- In a machine's service bay a 400 V transformer shares a steel base plate, 6 mm thick, with oxygen and water lines. This part keeps a leak or spray from reaching the transformer.
- Datum: the middle of the base plate's top; x to the right, y to the rear.
- Transformer: x −246 to −54, y −205 to −35, 175 mm high. Its cables come in from the front. Hoses and tubes that pass before it and on its left have no joints there.
- The valves for oxygen, nitrogen and air and the oxygen regulator stand to the right and right rear, up to 115 mm high. A water flow switch stands behind, at y = 135 and beyond.
- Hose ties take up x −20 to 0 along the transformer's right side.
- The transformer gives off heat and must stay ventilated.
- No load but a knock during service.
- One per machine, 200 a year.

The valves and joints that may leak lie on two sides of the transformer: the right and the rear. One sheet bent to an L covers both. The front stays open for the cables, and front, left and top let the heat out.

The right leg's outer face is at x = −38, which leaves 13 mm to the transformer and 18 mm to the hose ties. The rear leg's is at y = −10, 22 mm clear of the transformer. The legs run on past its corners, by 30 mm at the front and 9 mm at the left, so that spray can't pass straight round the ends. At 200 mm the sheet stands 25 mm over the transformer and well above the valves. It turns aside a jet or spray that comes straight at the transformer, but not water thrown up over the sheet, which can fall on the transformer from above, nor gas that spreads: leaked oxygen can still drift over the top and round the open sides. So the oxygen and water joints must be leak-tested before use, and the bay kept vented.

The bend lets it stand without a brace. I take 3 mm S235, which welds to the 6 mm base without burning through. It is laser-cut, bent once, welded along its foot and powder coated with the base plate.

The model, in OpenSCAD:

```openscad
// Partition.

$fn = 96;

CHANNEL_T = 3;
PARTITION = [[-38, -235], [-38, -10], [-255, -10]];
PARTITION_H = 200;
BEND_R = CHANNEL_T;  // inside radius of the bend

function arc(centre, r, from, to, steps = $fn / 4) =
    [for (i = [0 : steps])
        let (a = from + (to - from) * i / steps)
        centre + r * [cos(a), sin(a)]];

// The section of bent sheet that lies to the left of this line.
module folded(line, t, inside) {
    centre = line[1] - (inside + t) * [1, 1];
    polygon(concat(
        [line[0]],
        arc(centre, inside + t, 0, 90),
        [line[2], line[2] - [0, t]],
        arc(centre, inside, 90, 0),
        [line[0] - [t, 0]]
    ));
}

linear_extrude(height = PARTITION_H)
    folded(PARTITION, CHANNEL_T, BEND_R);
```
